Two pump impellers on a 9.97 mm stem must be kept 20 mm apart, face to face, while a nut at the lower end clamps the whole column up against a shoulder on the shaft with up to 3,750 N. The piece turns with the shaft at 3,420 rpm in coolant emulsion, passes through a 15.5 mm hole in a fixed plate, and stands in the middle of the next impeller's inlet, where it should take little room. One goes into each of 8,000 pumps a year.

Length is what matters here, because it sets where the lower impeller runs: the column is located by the shoulder above it. A plain sleeve parted from 304 tube on a lathe gives square ends and an exact 20 mm.

The bore is 10.1 mm, so it slides over the stem. I set the outside at 14 mm: that leaves 0.75 mm a side in the fixed plate's hole and still gives a wall of 1.95 mm. Both outer edges are chamfered by 0.3 mm, which takes off the burr there. Parting also leaves a burr at the bore, which must be scraped off, as the sleeve has only 0.065 mm a side over the stem.

The chamfers leave a bearing face from 10.1 to 13.4 mm, or 61 mm², and the full clamp load puts 3,750 / 61 = 62 MPa on it. That is well within what 304 carries. The sleeve needs no flat or key, as each impeller is driven by the stem.

The model, in CadQuery:

```python
"""Long spacer."""

import cadquery as cq

PITCH = 21
PLATE_T = 1
SPACER_D, SPACER_BORE, SPACER_EDGE = 14, 10.1, 0.3
LONG_SPACER = PITCH - PLATE_T
bore = SPACER_BORE
outside = SPACER_D
height = LONG_SPACER
edge = SPACER_EDGE

result = (
    cq.Workplane("XY")
    .circle(outside / 2)
    .extrude(height)
    .faces("<Z or >Z")
    .edges()
    .chamfer(edge)
    .faces(">Z")
    .workplane()
    .hole(bore)
)
```
